An air cylinder inside the vertical ram carries most of the ram's weight, so that its motor needn't. You design the cylinder's tube.

The tube travels with the ram, while the piston hangs still on a rod from above. Datum is the ram's upper end, which a metal cap closes.
- The cap has a socket, bored to suit the tube, which is bonded in, from the datum to 30 mm below it. Air enters there, at 2.7 bar as a rule and 4 bar at most.
- The piston is a slice of a brass ball, 25.388 mm across. It has no seal ring, only a gap of 0.006 mm all round. Its sealing line runs from 46 to 752 mm below the datum.
- The ram is ceramic, 69 mm square inside. A 5.5 mm cable runs down it, centred 31 mm from the tube's axis.

The air is filtered and unoiled. Every gram here has to be moved at 500 mm/s. We need 150 tubes a year.

Because the piston seals by its gap alone, the bore matters most. It is honed to 25.4, straight through, since any widening would leak.

Drawn stainless tube is sawn to length before honing. It can't rust in a bore that gets no oil, and rust would fill a gap of 0.006.

The wall is 1.59. At 4 bar it is stressed by only 0.4 x 12.7 / 1.59 = 3.2 N/mm². The bore's radius grows by 3.2 / 193,000 x 12.7 = 0.0002 mm, so pressure doesn't open the gap. A thicker wall would only add to the 0.8 kg that rides with the ram.

At 760 long, the tube ends 8 mm beyond the lowest place of the sealing line. Its lower end is plain and open, and hangs free. Steel grows more than the ceramic round it, so a tube held at both ends would strain the ram.

The part in OpenSCAD (millimetres):

```openscad
// Balance tube. z = 0 is the ram's lower end, and z points up; the brief's datum, the ram's upper end, is at z = RAM_LONG.

$fn = 96;

RAM_LONG = 1040;
BALANCE_BORE = 25.4;
BALANCE_TUBE = 28.575;
BALANCE_LONG = 760;
eps = 0.01;

inside = BALANCE_BORE;
outside = BALANCE_TUBE;
span = [RAM_LONG - BALANCE_LONG, RAM_LONG];

// A cylinder along the z axis.
module rod(d, span) {
    translate([0, 0, span[0]])
        cylinder(d = d, h = span[1] - span[0]);
}

difference() {
    rod(outside, span);
    rod(inside, [span[0] - eps, span[1] + eps]);
}
```
